- Keeps a 45 mm pivot pin from sliding out of its lugs, on a rescue excavator's legs, arm and grapple.
- Datum: the pin's axis and its tail end, which is level with the lug's outer face.
- The tail has an M10 thread on its axis; the bolt is M10 x 25.
- On some cylinder ends a steel block, 6 mm high, stands beside the pin with its face 24.8 mm from the axis.
- Load: friction and knocks along the pin. Vibration tries to turn the bolt loose.
- Fitted and removed in the field with one spanner. Mud and water.
- 560 a year, 28 per machine.

A washer would hold the pin, but it could creep round and take the bolt with it. So I give a round plate one flat.

The disc is 62 mm across and overlaps the lug by 8.5 mm round the 45 mm pin, and by 2 mm at its flat. The flat is 24.5 mm from the axis, so where there is a block it lies 0.3 mm away and the cap can't turn. The bolt still could, in its hole, so threadlocker has to hold it on every pin; where there is no block, nothing else does. The plate is 6 mm thick, as high as the block, and nothing stands proud but the bolt's head.

An 11 mm hole passes the M10 bolt, which keeps 19 mm for the thread in the pin. I cut the caps from S355 by laser, outline and hole in one go, so 560 a year need no tooling. They are zinc-plated, since paint would chip the first time a spanner goes on.

The part in build123d (millimetres):

```python
"""Pin cap 45."""

import functools
import math
from collections import namedtuple
from build123d import *

S355 = "structural steel S355"
ZINC = "zinc steel"
LEG_PIN, MAIN_PIN, LINK_PIN, SMALL_PIN = 80, 60, 45, 30
PIN_CAP = 6
PIN_BOLT = {LEG_PIN: 16, MAIN_PIN: 12, LINK_PIN: 10, SMALL_PIN: 8}
PIN_HEAD_D = {LEG_PIN: 100, MAIN_PIN: 78, LINK_PIN: 62, SMALL_PIN: 42}
PIN_FLAT = {d: d / 2 + 2 for d in PIN_BOLT}  # from the axis to the cap's flat; on some cylinder ends a block beside it keeps the cap from turning
CLEAR = {3: 3.4, 4: 4.5, 6: 6.6, 8: 9, 10: 11, 12: 13.5, 16: 17.5, 20: 22}  # ISO 273, medium
Z = Vector(0, 0, 1)
CUT = Mode.SUBTRACT
Round = namedtuple("Round", "x y r")  # in an outline: an arc about this centre


def rect(x0, x1, y0, y1, r=0):
    return [(x0, y0, r), (x1, y0, r), (x1, y1, r), (x0, y1, r)]


def contour(corners):
    """A closed wire through corners: (x, y), (x, y, fillet radius) or Round."""
    if sum(a[0] * b[1] - a[1] * b[0] for a, b in zip(corners, corners[1:] + corners[:1])) < 0:
        corners = corners[::-1]
    centres = [Vector(c[0], c[1]) for c in corners]
    radii = [c.r if isinstance(c, Round) else 0 for c in corners]
    count = len(corners)
    ways = []
    for k in range(count):
        step = centres[(k + 1) % count] - centres[k]
        lean = math.asin((radii[k] - radii[(k + 1) % count]) / step.length)
        ways.append(step.normalized().rotate(Axis.Z, math.degrees(lean)))
    arcs = []
    for k, corner in enumerate(corners):
        before, after = ways[k - 1], ways[k]
        turn = math.atan2(before.cross(after).Z, before.dot(after))
        if isinstance(corner, Round):
            arcs.append((centres[k] + before.cross(Z) * corner.r, before, centres[k] + after.cross(Z) * corner.r))
        else:
            back = (corner[2] if len(corner) > 2 else 0) * math.tan(abs(turn) / 2)
            arcs.append((centres[k] - before * back, before, centres[k] + after * back))
    edges = []
    for (start, way, end), (onward, _, _) in zip(arcs, arcs[1:] + arcs[:1]):
        if (end - start).length > 1e-6:
            edges.append(Edge.make_tangent_arc(start, way, end))
        if (onward - end).length > 1e-6:
            edges.append(Edge.make_line(end, onward))
    return Wire(edges)


def ring_wire(x, y, d):
    return Wire(Edge.make_circle(d / 2, Plane(origin=(x, y, 0))))


def sketch(corners, holes=(), windows=()):
    """A flat face. corners: an outline, or a diameter; holes: (x, y, d); windows: outlines."""
    outer = contour(corners) if isinstance(corners, list) else ring_wire(0, 0, corners)
    return Face(outer, [ring_wire(*hole) for hole in holes] + [contour(window) for window in windows])


def slab(corners, t, holes=(), windows=(), z=0, mode=Mode.ADD):
    """Extrudes a plan view (x, y), t thick about z."""
    extrude(Plane.XY.offset(z - t / 2) * sketch(corners, holes, windows), t, dir=Z, mode=mode)


def block(x0, x1, y0, y1, z0, z1, r=0, mode=Mode.ADD):
    """A block whose upright edges have the radius r."""
    slab(rect(x0, x1, y0, y1, r), z1 - z0, z=(z0 + z1) / 2, mode=mode)


PIECES = {}


def listed(make, entry):
    PIECES[make.__name__[5:].replace("_", " ").capitalize()] = entry
    return functools.cache(make)


def made(material, finish, **more):
    """Enters a piece that the shop makes in the parts list."""
    return lambda make: listed(make, {"folder": make.__name__[5:], "material": material, "finish": finish, **more})


def pin_cap(d):
    with BuildPart() as cap:
        slab(PIN_HEAD_D[d], PIN_CAP, holes=[(0, 0, CLEAR[PIN_BOLT[d]])], z=PIN_CAP / 2)
        block(PIN_FLAT[d], d, -d, d, 0, PIN_CAP, mode=CUT)
    return cap.part


@made(S355, ZINC)
def make_pin_cap_45():
    return pin_cap(45)


result = make_pin_cap_45()
```
